On the back of our small camera drone a lamp shines up through a window, and I need the blue panel that covers it. It sits in a well in the black ABS shell. Take the middle of the well's floor as the datum. The floor is 15.4 mm across and 8.0 mm lengthwise with 0.8 mm corners, and the walls lean outward by 0.3 mm per mm of height. The well is over 3 mm deep. The lamp window through the floor is 11.8 x 5.6 mm, centred, so only the ledge round it can carry the panel.

There is no load beyond a fingertip and the odd drop. It is used indoors and on dry days. Nothing that holds it, no mark left from making it and no gap should show from above. We build 200,000 drones a year, with one of these in each.

The panel has to pass light and survive drops, so it is polycarbonate tinted blue, injection moulded. Acrylic would be as clear, but it cracks more easily.

It is a plate 1.0 mm thick, 15.8 x 8.4 mm on top and 15.3 x 7.9 mm underneath. The leaning edges follow the well: the gap is 0.05 mm a side at the floor, which centres the panel, and 0.1 mm at its top. They also serve as draft. The underside laps the ledge by 1.15 mm at front and back and 1.75 mm at the sides, enough for a thin line of cement that stays clear of the window.

The gate goes on the underside over the window, right under a raised dot that masks its mark, so no stub is left on an edge that has to enter the well. Five raised dots, 0.3 mm high, run across the top.

CAD program (build123d, mm):

```python
"""Front spine panel; z up, y lengthwise, with the middle of the well's floor at (0, 29.7, 45.4)."""

import math
from build123d import *

WALL = 1.0
DRAFT = math.tan(math.radians(0.6))
PANEL_X = 7.9
PANELS = {"front": (25.5, 33.9, 46.4), "middle": (37.4, 44.2, 45.8), "rear": (48.0, 53.0, 44.6)}  # front, back, top z
PANEL_DOTS = (-4.1, -1.6, 0, 1.6, 4.1)


def oblong(half_width, front, back, r=0.0, x=0.0):
    return [(x - half_width, front, r), (x + half_width, front, r), (x + half_width, back, r), (x - half_width, back, r)]


def inset(points, by):
    """An anticlockwise outline with each side moved inward."""
    moved = []
    for a, b, c in zip([points[-1], *points], points, [*points[1:], points[0]]):
        m, n = (Vector(p[1] - q[1], q[0] - p[0]).normalized() for p, q in ((a, b), (b, c)))
        shift = (m + n) * (by / (1 + m.dot(n)))
        radius = b[2] if len(b) > 2 else 0
        moved.append((b[0] + shift.X, b[1] + shift.Y, radius and max(radius - math.copysign(1, m.cross(n).Z) * by, 0.3)))
    return moved


def sketch(points, z=0.0, plane=Plane.XY):
    """The face inside an outline, with its corners rounded, at z above the plane."""
    corners = []
    for a, b, c in zip([points[-1], *points], points, [*points[1:], points[0]]):
        at, back, on = Vector(*b[:2]), Vector(*a[:2]) - Vector(*b[:2]), Vector(*c[:2]) - Vector(*b[:2])
        half = math.radians(back.get_angle(on)) / 2
        if len(b) < 3 or not b[2] or half > 1.569:
            corners.append([at])
            continue
        run = min(b[2] / math.tan(half), 0.47 * back.length, 0.47 * on.length)
        sag = run * math.tan(half) * (1 / math.sin(half) - 1)
        corners.append([at + back.normalized() * run, at + (back.normalized() + on.normalized()).normalized() * sag, at + on.normalized() * run])
    edges = []
    for this, following in zip(corners, [*corners[1:], corners[0]]):
        if len(this) == 3:
            edges.append(Edge.make_three_point_arc(*this))
        edges.append(Edge.make_line(this[-1], following[0]))
    return plane.offset(z).location * Face(Wire(edges))


def prism(points, z0, z1, in0=0.0, in1=0.0, mode=Mode.ADD, plane=Plane.XY):
    """The outline raised from z0 to z1, drawn in by in0 at the start and by in1 at the end."""
    if in0 == in1:
        return extrude(sketch(inset(points, in0), z0, plane), z1 - z0, dir=plane.z_dir, mode=mode)
    return loft([sketch(inset(points, in0), z0, plane), sketch(inset(points, in1), z1, plane)], ruled=True, mode=mode)


def peg(at, d, root, tip, draft=DRAFT, mode=Mode.ADD, plane=Plane.XY):
    """A boss or cored hole along z, d across at its tip and wider by the draft toward its root."""
    ends = sorted([(root, d / 2 + draft * abs(tip - root)), (tip, d / 2)])
    base = Plane(plane.from_local_coords((*at, ends[0][0])), plane.x_dir, plane.z_dir)
    height = abs(tip - root)
    return add(Solid.make_cone(ends[0][1], ends[1][1], height, base) if draft else Solid.make_cylinder(d / 2, height, base), mode=mode)


which = "front"

front, back, top = PANELS[which]
with BuildPart() as panel:
    prism(oblong(PANEL_X, front, back, 1.0), top - WALL, top, 0.25, 0)
    for x in PANEL_DOTS:
        peg((x, (front + back) / 2 + 0.3), 0.6 if x == 0 else 0.8, top, top + 0.3, 0.9)

result = panel.part
```
